Design the outer cover of a brace's knee joint, 100 a year, worn under trousers in sweat and rain. Take x forward and y up from the axle, and depth outward from the rear face of the joint's back plate, which is 4.3 mm thick. The cover holds the outer ends of two steel nuts: the 10 mm axle, ending at depth 12.4, and a 6 mm pawl pivot at (21, -16), ending at 12.8. An M5 and an M4 countersunk screw enter them. The locked knee pushes the nuts in opposite directions with 2.7 kN each. The ring and pawl reach depth 10.4. A steel stem has its rear edge at x = 5.5, below the axle. A hand lever turns at (-6, -26.5) in a 6.5 mm bushing, its underside at depth 13.4. Its sprung 2 mm ball, 7.5 mm out, must settle at -40, 32 and 102 degrees, anticlockwise from forward. A conduit neck, 4 mm across, enters from below at x = -1.2, depth 6.5. A washer 19 mm across and 0.5 mm thick lies between ring and cover, and one 10 mm across and 1 mm thick under the lever. A 2 mm peg on the lever's switching pawl, 5.4 mm out, 210 degrees anticlockwise from the ball and ending at depth 11.6, must stop the lever at both ends of its swing. The knee's upper part moves with the thigh, and its key face, which lies at x = 0 and 16.4 to 18.3 mm above the axle when the knee is straight, must stop on the cover at 115 degrees of flexion, which turns it anticlockwise. A small rear cover is held by an M3 screw, which enters from behind at (-12.8, -16.6).

The cover is a structural piece, because it ties the two nuts together. At the pawl pivot the load bears on a land 2.2 mm deep, less the 0.2 mm chamfer on the nut's end: 2,700 / (6 x 2.0) = 225 MPa. 7075-T6 takes that at little mass. It is milled from plate and anodised.

The face is 5 mm thick, from depth 10.6 to 15.6, and its outer edge is rounded to 2 mm for the trousers. The opposed forces also try to turn the cover. A housing wall therefore reaches down to the back plate and stands 0.03 mm from the steel stem, which stops it. The same housing shields the lever's cam and claw.

The lever sweeps a field sunk to depth 13.1, so only its upper part stands proud. Three dimples, 1.5 mm across, catch the ball. A notch 4.3 mm wide fits over the conduit's neck and lets it turn.

The model, in build123d:

```python
"""Knee cover."""

import math
from build123d import *

KNEE_FLEXION = 115
LEAD_IN = 0.3
CLEARANCE, SINK = {3: 3.4, 4: 4.5, 5: 5.5}, {3: 6.4, 4: 8.5, 5: 10.2}
PLATE, BLOCK, FIELD, FACE = 4.3, 10.6, 13.1, 15.6
RING_AT = 4.5
RING_THICK = 5.9
SHIM, SIDE_PLAY = 0.5, 0.03  # the sliding washers are picked from 0.4 to 0.6 thick, so that no more play is left
AXLE_NUT_END = 12.4
PAWL_NUT_END = 12.8
AXLE_D, AXLE_FLANGE, AXLE_FLATS = 10, 13, 11
PIVOT, PIVOT_D, PIVOT_FLANGE, PIVOT_FLATS = (21, -16), 6, 9, 7
KNEE_SHIM_D = 19
FRONT, BACK = 28.5, -16.4
DAMPER_X = 24.3
DAMPER_PROUD = 1
STOP_SLOPE = DAMPER_PROUD / DAMPER_X
SHANK_STEM = [(5.5, -54.5, 1.5), (26.5, -54.5, 1.5), (26.5, -24.5, 4), (FRONT, -20.5, 4), (FRONT, -FRONT * STOP_SLOPE, 0.5)]
TOOTH_TIP = 16.4
COVER_TOP, COVER_CHIN, COVER_BOTTOM, COVER_EDGE = 19.7, -24.7, -36.3, 2
COVER_INNER = SHANK_STEM[0][0] - SIDE_PLAY  # the housing bears on the lower part's stem, so the cover carries the outer end of the pawl's nut
KNEE_COVER = [(FRONT, COVER_TOP, 17.5), (BACK, COVER_TOP, 15), (BACK, COVER_BOTTOM, 9.5), (COVER_INNER, COVER_BOTTOM, 2.2), (COVER_INNER, COVER_CHIN, 2), (FRONT, COVER_CHIN, 9)]
HOUSING = [*KNEE_COVER[2:4], (COVER_INNER, -27), (2, -27), (2, -34.9, 1.7), (-15, -34.9, 8), (-15, -21.6, 1.7), (-10, -18.7, 2.5), (-10, -14.9, 2)]
SMALL_SCREW = (-12.8, -16.6)
SMALL_TAP = 5.8
SMALL_DRILL = 6.7
FIELD_R, FIELD_SLOPE = 18, 2
LEVER_AT, LEVER_ANGLE, TO_LOCK, TO_FREE = (-6, -26.5), 32, 70, -72
LEVER_UNDER = 13.4
LEVER_BUSH_D, LEVER_WASHER = 6.5, (10, 5, 1)
DETENT_R = 7.5
DIMPLE = 1.5
DOT = 1
TICK_R = 8
PEG_R = 5.4
PEG_ANGLE = 210
PEG_D = 2
PEG_SLOT = 2.2
SLOT_DEEP = 1.3
WIRE_X = -1.2
WIRE_LEVEL = 6.5
CONDUIT_NECK = 4
UP = (Align.CENTER, Align.CENTER, Align.MIN)


def polar(r, degrees, about=(0, 0)):
    return about[0] + r * math.cos(math.radians(degrees)), about[1] + r * math.sin(math.radians(degrees))


def facing_up(edges):
    face = Face(Wire(edges))
    return face if face.normal_at().Z > 0 else -face


def rounded(corners):
    """A face through corners (x, y) or (x, y, radius)."""
    spots, bends = [Vector(c[:2]) for c in corners], []
    for k, (p, c) in enumerate(zip(spots, corners)):
        a, b = (spots[k - 1] - p).normalized(), (spots[(k + 1) % len(spots)] - p).normalized()
        r, half = (c[2] if len(c) > 2 else 0), math.radians(a.get_angle(b)) / 2
        bends.append((p + a * r / math.tan(half), p + (a + b).normalized() * r * (1 / math.sin(half) - 1), p + b * r / math.tan(half)) if r else (p,))
    edges = []
    for bend, onward in zip(bends, bends[1:] + bends[:1]):
        edges += [Edge.make_three_point_arc(*bend)] if len(bend) > 1 else []
        edges += [Edge.make_line(bend[-1], onward[0])] if (bend[-1] - onward[0]).length > 1e-6 else []
    return facing_up(edges)


def layer(face, low, high, mode=Mode.ADD):
    """The face as a slab between two levels, in the part that is being built."""
    return extrude(face.moved(Pos(0, 0, low)), amount=high - low, dir=(0, 0, 1), mode=mode)


def spun(profile):
    """A turned solid from its (radius, z) corners."""
    return Solid.revolve(Plane.XZ * rounded(profile), 360, Axis.Z)


def bore(d, low, high, at=(0, 0), lead=(0, 0)):
    """What a hole takes away, with a lead-in or countersink at its low and its high end."""
    r = d / 2
    return spun([(0, low), (r + lead[0], low), *[(r, low + lead[0])] * bool(lead[0]), *[(r, high - lead[1])] * bool(lead[1]), (r + lead[1], high), (0, high)]).moved(Pos(*at))


def sunk(size, low, high, at):
    """The hole for a countersunk screw whose head lies at high."""
    return bore(CLEARANCE[size], low, high, at, (0, (SINK[size] - CLEARANCE[size]) / 2))


def dimple(d, level, at):
    return spun([(0, level - d / 2), (d / 2, level), (0, level)]).moved(Pos(*at))


def cut(*tools):
    add(list(tools), mode=Mode.SUBTRACT)


KNEE_NUTS = (((0, 0), AXLE_D, AXLE_FLANGE, AXLE_FLATS, AXLE_NUT_END, 5), (PIVOT, PIVOT_D, PIVOT_FLANGE, PIVOT_FLATS, PAWL_NUT_END, 4))
OUTER_SHIM_AT = RING_AT + RING_THICK + SIDE_PLAY


def field_outline(r):
    """The sunk field that the lever's arm sweeps."""
    x, y = LEVER_AT[0], LEVER_AT[1] + r * math.sqrt(2)
    return rounded([(x, y, r), (x - 50, y - 50), (x + 50, y - 50)])


PEG_SPARE = math.degrees((PEG_SLOT - PEG_D) / 2 / PEG_R)
PEG_FROM, PEG_SWEEP = LEVER_ANGLE + PEG_ANGLE + TO_FREE + PEG_SPARE, TO_LOCK - TO_FREE - 2 * PEG_SPARE
DETENTS = [polar(DETENT_R, LEVER_ANGLE + a, LEVER_AT) for a in (TO_FREE, 0, TO_LOCK)]
TICKS = [polar(TICK_R, LEVER_ANGLE + 180 + a, LEVER_AT) for a in (TO_FREE, 0, TO_LOCK)]

stop = 90 + KNEE_FLEXION  # the upper part's key face meets the housing's end here
with BuildPart() as cover:
    layer(rounded(KNEE_COVER), BLOCK, FACE)
    fillet(cover.edges().group_by(Axis.Z)[-1], COVER_EDGE)
    layer(field_outline(FIELD_R), FIELD, FACE, Mode.SUBTRACT)
    loft([field_outline(FIELD_R + out).moved(Pos(0, 0, FACE - FIELD_SLOPE + out)) for out in (0, FIELD_SLOPE + 1)], ruled=True, mode=Mode.SUBTRACT)
    layer(rounded([*HOUSING, polar(TOOTH_TIP + 0.6, stop), polar(BACK / math.cos(math.radians(stop)), stop)]), PLATE, BLOCK)
    with Locations((WIRE_X, COVER_BOTTOM, PLATE)):  # notch for the conduit
        Box(CONDUIT_NECK + 0.3, 4, WIRE_LEVEL - PLATE + CONDUIT_NECK / 2 + 0.15, align=UP, mode=Mode.SUBTRACT)
    cut(bore(KNEE_SHIM_D + 0.4, BLOCK, OUTER_SHIM_AT + SHIM))
    for at, d, _, _, end, screw in KNEE_NUTS:
        cut(bore(d, BLOCK, end, at), sunk(screw, BLOCK, FACE, at))
    cut(bore(LEVER_BUSH_D, BLOCK, FIELD, LEVER_AT, (LEAD_IN, 0)), bore(LEVER_WASHER[0] + 0.2, LEVER_UNDER - LEVER_WASHER[2], FIELD, LEVER_AT))
    with BuildSketch(Plane.XY.offset(BLOCK)):  # the switching pawl's peg runs in this slot
        with BuildLine(mode=Mode.PRIVATE) as arc:
            CenterArc(LEVER_AT, PEG_R, PEG_FROM, PEG_SWEEP)
        SlotArc(arc.wire(), PEG_SLOT)
    extrude(amount=SLOT_DEEP, mode=Mode.SUBTRACT)
    cut(*(dimple(DIMPLE, FIELD, at) for at in DETENTS), *(dimple(DOT, FIELD, at) for at in TICKS))
    cut(bore(3, PLATE, PLATE + SMALL_TAP, SMALL_SCREW), bore(2.5, PLATE, PLATE + SMALL_DRILL, SMALL_SCREW))

result = cover.part
```
